Datum: the regulator body's top face, z = 0, upward.

- Closes the spring chamber and carries the setting screw.
- Body: M56x1.5 female, 8 mm deep, then a 56.4 mm relief down to z = -11. A ring of 21 to 25.3 mm radius must be clamped at z = -10; tightening 25 Nm.
- Screw: 11.8 mm journal. Its 26 mm thrust washer pushes up at z = 69.5 with 1,510 N, or 1,590 N while the spring's plate is lifted.
- Hexagon nut, 30 mm across flats, slides between z = 36 and 62.5 without turning; 1.6 Nm.
- Spring: 29 mm outside. Its plate's rim, 38.6 mm across, rests at z = -7.2 and must stop after 1 mm of lift.
- Knob: 12 pointed ribs outside 19.8 mm radius hang to z = 70.5 and must lock every 15°; it lifts 4 mm. Its detent O-ring, 40 x 2, sits at z = 29.
- M44x1 panel thread from z = 6; the nut's 42.9 mm bore passes everything above.
- Bleed air must escape. 5 to 50 °C. 60,000 a year.

The steady 1,510 N on the roof calls for a stiff plastic, and the threads, hexagon and teeth for a mould: PA6-GF30, injection moulded. A gate through the journal bore, drilled out later, leaves no weld line in the roof.

The roof is 4.5 mm thick; shear round the washer is 1,510 / (π × 26 × 4.5) = 4 MPa. Bending weighs far more. The washer presses at a mean radius of about 9.5 mm and the walls hold at about 17.5 mm, so a cut across the roof bears 1,510 × (17.5 - 9.5) / π = 3,850 Nmm. Its section, less the journal bore, is 2 × 13.5 × 4.5² / 6 = 91 mm³, which gives 42 MPa on average if the walls don't stiffen it. Moist PA6-GF30 breaks at about 100 MPa at room temperature, but is weaker at 50 °C and creeps under steady load. The roof's life is therefore not yet proven: moulded samples must bear the full load at 50 °C for some weeks before release. A 2 mm fillet joins it to the walls and just clears the washer.

The hexagon is 30.2 mm across flats at the roof and widens downward with 0.5° of draft per side. The barrel keeps about 2 mm at the corners, where the tension averages 4 MPa.

At the bottom, 18 ribs press on the clamped ring. A step in them at z = -6.2 stops the spring plate. On top, 24 pointed teeth give the 15° steps. Nothing above the panel thread exceeds 42.6 mm. Four 2 x 6 mm holes in the neck vent the chamber.

The model, in CadQuery:

```python
"""Bonnet."""

import math

import cadquery as cq

DRAFT = 0.6
PLAY = 0.2
BODY_H = 86
CHAMBER_R = 21
CLAMP_Z = 72
BONNET_D = 56
BONNET_THREAD = 9
FLANGE_R, SHOULDER_R, SHOULDER_H, PLINTH_H, NECK_D, NECK_FLATS = 29, 25.5, 3.5, 6, 44, 41  # M44x1 panel thread
NECK_H, LAND_R = 23, 21.3  # all above the thread passes the 42.9 bore of a panel nut
VENT_X, VENT_W = 10.8, 7.6
KNOB_Z = 104
BONNET_TOP = 160
ROOF = 4.5
ROOF_FILLET = 2
BARREL_R = 19.5
TEETH = 24
TEETH_H = 5
TOOTH_W = 1.6
DETENT_Z = 115
DETENT_D = 40
SCREW_PITCH = 1.5
TURNS = 13
JOURNAL_D = 11.8
COLLAR_H = 3
RACE_T = 1
NEEDLE_D = 2
NUT_AF = 30
NUT_H = 4.5
SPIGOT_H = 9.5
IDLE_TURNS = 1.5  # back from where the spring touches, so that the longest spring comes free too
NUT_TRAVEL, BACK_OFF = TURNS * SCREW_PITCH, IDLE_TURNS * SCREW_PITCH
COLLAR_Z = BONNET_TOP - ROOF - 2 * RACE_T - NEEDLE_D - COLLAR_H
STOP_DROP = BACK_OFF + NUT_H + SPIGOT_H + NUT_TRAVEL
RIM_GAP = 1.6
HUB_GAP = 1.2
SLIP_T = 2.4
DISH_H = 5.2
RELIEF_LIFT = 1
DIAPHRAGM_Z, BONNET_NOSE = CLAMP_Z + RIM_GAP - HUB_GAP / 2, CLAMP_Z + RIM_GAP + SLIP_T - BODY_H
PLATE_Z = DIAPHRAGM_Z + HUB_GAP / 2


def lean(length, angle=DRAFT):
    return length * math.tan(math.radians(angle))


def turned(*points):
    """An outline of (radius, height) revolved about z; a third number rounds that corner."""
    outline = cq.Sketch().polygon([p[:2] for p in points + points[:1]])
    for r, z, radius in (p for p in points if len(p) == 3):
        outline = outline.vertices(cq.selectors.NearestToPointSelector((r, z, 0))).fillet(radius).reset()
    return cq.Workplane("XZ").placeSketch(outline).revolve(360, (0, 0, 0), (0, 1, 0))


def bonnet_bore():
    """The room over the diaphragm, and the hexagon in which the drive nut slides."""
    depth, guide = BONNET_TOP - BODY_H - ROOF - BONNET_NOSE, COLLAR_Z - STOP_DROP - BODY_H
    base = cq.Workplane("XY", origin=(0, 0, BONNET_NOSE))
    room = turned((0, BONNET_NOSE), (23.8, BONNET_NOSE), (23.6, -0.5, 2), (20.5, 0.5), (17.3, 4.5), (16.9, guide), (0, guide))
    # Ribs that bear on the slip ring's whole width; a step in them stops the spring plate as it lifts
    rib_h = 5 - BONNET_NOSE
    rib = (
        cq.Workplane("XY")
        .rect(7.6, 1.8)
        .workplane(offset=rib_h)
        .rect(7.6 + 2 * lean(rib_h, 1), 1.8 + 2 * lean(rib_h, 1))
        .loft()
        .val()
    )
    ribs = base.polarArray(CHAMBER_R + 0.5, 10, 360, 18).eachpoint(lambda loc: rib.moved(loc), True)
    step = cq.Workplane(obj=cq.Solid.makeCone(
        CHAMBER_R, CHAMBER_R - 0.2, PLATE_Z + DISH_H + RELIEF_LIFT - BODY_H - BONNET_NOSE, cq.Vector(0, 0, BONNET_NOSE)))
    across_flats = NUT_AF + 0.2 + 2 * lean(depth, 0.5)
    hexagon = (
        base.polygon(6, across_flats / math.cos(math.radians(30)))
        .extrude(depth, taper=0.5)
        .rotate((0, 0, 0), (0, 0, 1), 30)
    )
    return room.cut(ribs).union(step).union(hexagon).edges(">Z").fillet(ROOF_FILLET)


def tooth(inner, outer, length):
    """A locking tooth that hangs from its point at z = 0; the point finds the gap between two others."""
    root = TOOTH_W / 2 + lean(length)
    return (
        cq.Workplane("YZ")
        .polyline([(0, 0), (-TOOTH_W / 2, -1), (-root, -length), (root, -length), (TOOTH_W / 2, -1)])
        .close()
        .extrude(outer)
        .intersect(turned((inner - lean(length), -length), (outer, -length), (outer - lean(length), 0), (inner, 0)))
    )


top, nose, neck, groove = BONNET_TOP - BODY_H, BONNET_NOSE, NECK_D / 2, DETENT_Z - BODY_H
thread_end, neck_h = -BONNET_THREAD, KNOB_Z - BODY_H - PLINTH_H

vent_plane = cq.Workplane("ZX", origin=(0, -neck, 0))
vents = (
    vent_plane.pushPoints([(PLINTH_H + neck_h / 2 + 0.5, x) for x in (-VENT_X, VENT_X)])
    .rect(neck_h - 1, VENT_W)
    .extrude(15, taper=1)
    .cut(cq.Workplane("XY").circle(BARREL_R - 0.5).extrude(top))
    .union(
        vent_plane.pushPoints([(PLINTH_H + neck_h / 2 + 1, x) for x in (-VENT_X, VENT_X)])
        .rect(6, 2)
        .extrude(13, taper=1)
    )
    .mirror("XZ", union=True)
)

bonnet = turned(
    (0, nose), (BONNET_D / 2 - 1.2, nose), (BONNET_D / 2, thread_end), (BONNET_D / 2, 0), (FLANGE_R, 0),
    (FLANGE_R, 1.7), (SHOULDER_R, SHOULDER_H, 3), (neck + 0.8, SHOULDER_H + 0.2, 1), (neck + 0.8, PLINTH_H - 0.5), (neck, PLINTH_H),
    (neck, NECK_H), (LAND_R, NECK_H + 0.7), (LAND_R, groove - 1.2), (DETENT_D / 2, groove - 1.1), (DETENT_D / 2, groove + 1.1),
    (LAND_R, groove + 1.2), (LAND_R, groove + 3.5),
    (BARREL_R + 0.4, groove + 4, 1), (BARREL_R, top), ((JOURNAL_D + PLAY) / 2, top), (JOURNAL_D / 2 + 0.15, top - ROOF), (0, top - ROOF),
).cut(bonnet_bore())

one_tooth = tooth(BARREL_R - 1, LAND_R, TEETH_H).val()
teeth = (
    cq.Workplane("XY", origin=(0, 0, top))
    .polarArray(0, 180 / TEETH, 360, TEETH)
    .eachpoint(lambda loc: one_tooth.moved(loc), True)
)
bonnet = bonnet.union(teeth)

# Spanner flats on neck and plinth, spanner notches in the flange
for flat, z0, z1 in ((NECK_FLATS / 2, PLINTH_H, PLINTH_H + neck_h), (NECK_FLATS / 2 + 0.8, SHOULDER_H + 0.5, PLINTH_H)):
    side = (
        cq.Workplane("XY", origin=(0, 0, z0))
        .polyline([(flat, 0), (flat - 0.2, -12), (flat + 4, -12), (flat + 4, 12), (flat - 0.2, 12)])
        .close()
        .extrude(z1 - z0)
    )
    bonnet = bonnet.cut(side).cut(side.rotate((0, 0, 0), (0, 0, 1), 180))

notch_outer = 29 / 2
notch_inner = notch_outer - 10 / math.tan(math.radians(44))
notch = (
    cq.Workplane("XY", origin=(0, 0, 0.8))
    .polyline([(FLANGE_R - 5, -notch_inner), (FLANGE_R + 5, -notch_outer), (FLANGE_R + 5, notch_outer), (FLANGE_R - 5, notch_inner)])
    .close()
    .extrude(SHOULDER_H)
    .cut(cq.Workplane("XY").circle(SHOULDER_R).extrude(2 * SHOULDER_H))
)
for angle in (45, 135, 225, 315):
    bonnet = bonnet.cut(notch.rotate((0, 0, 0), (0, 0, 1), angle))

result = bonnet.cut(vents)
```
